This cross wall joins a forklift's body to the two towers that hold its mast. Y is from the centreline, z from the floor.

- The floor plate, z = 55 to 135, butts on its front face. Side plates enclose it at y = ±542.
- The towers stand on its rear face at |y| = 371 to 401, z = 55 to 1,380. Together they bring 24 kN·m of bending.
- A sheet lid passes over it at about z = 1,480 and is held at y = ±450, z = 1,402 (M6).
- Three hose bundles pass at y = -140, 0 and 140, z = 980, in grommets for 70 mm holes.
- Valve block: M10 at (-128, 1,180) and (128, 1,208).
- Stop boxes at (±488, 1,182): M6 45 above and below, cable hole 25.
- Two rear units: M6 at (±50, 250), and at (-110, 480) and (-10, 480).

Build rate: 100 a year.

The towers push and pull on this plate between its side welds. Each brings 12 kN·m; with a lever of two thirds of its 1,325 mm, that is about 14 kN near its top and near its foot. From the tower's middle to the side plate is 156 mm. A strip 300 mm high then sees 14,000 x 156 / (300 x 25² / 6) = 70 MPa in 25 mm plate.

I take S355, laser cut in one piece, 1,084 wide. It runs from z = 55, so the floor plate is welded against it over its whole thickness, up to z = 1,420, which leaves 18 mm above the lid's screws and stays under the lid.

The 25 mm also gives full depth for M6 and M10 threads. Valve block, boxes and rear units screw straight on, with no welded bosses. The 70 and 25 mm holes are laser cut with the outline. The M6 and M10 holes are too small for that in 25 mm plate, so they are drilled and tapped afterwards.

The part in OpenSCAD (millimetres):

```openscad
// Rear bulkhead, drawn lying flat: x here is the brief's y, and y is its z, the height above the floor.
// The front face lies on z = 0; the towers stand on the other one, z = 25.

$fn = 96;

HALF = 562;
SIDE_T = 20;
INSIDE = HALF - SIDE_T;
FLOOR_LOW = 55;
TOP = 1420;
REAR_T = 25;
LID_SCREWS = [for (y = [-450, 450]) [y, 1402]];
MANIFOLD_Z = 1160;
MANIFOLD_SCREWS = [[-128, 20], [128, 48]];
HOSE_Z = 980;
HOSE_HOLES = [for (y = [-140, 0, 140]) [y, HOSE_Z]];
STOP_AT = [488, 1182];
SPLITTER_AT = [0, 250];
WIRE_AT = [-60, 480];

STOP_SCREWS = [for (s = [-1, 1], z = [-45, 45]) [s * STOP_AT[0], STOP_AT[1] + z]];
REAR_UNIT_SCREWS = [for (p = [SPLITTER_AT, WIRE_AT], s = [-1, 1]) [p[0] + s * 50, p[1]]];

module frame(x0, x1, y0, y1) {
    translate([x0, y0])
        square([x1 - x0, y1 - y0]);
}

module holes(points, d) {
    for (p = points)
        translate(p)
            circle(d = d);
}

module rear_bulkhead() {
    linear_extrude(REAR_T)
        difference() {
            frame(-INSIDE, INSIDE, FLOOR_LOW, TOP);
            holes(HOSE_HOLES, 70);
            holes([for (s = [-1, 1]) [s * STOP_AT[0], STOP_AT[1]]], 25);
            holes(concat(LID_SCREWS, STOP_SCREWS, REAR_UNIT_SCREWS), 6);
            holes([for (p = MANIFOLD_SCREWS) [p[0], MANIFOLD_Z + p[1]]], 10);
        }
}

rear_bulkhead();
```
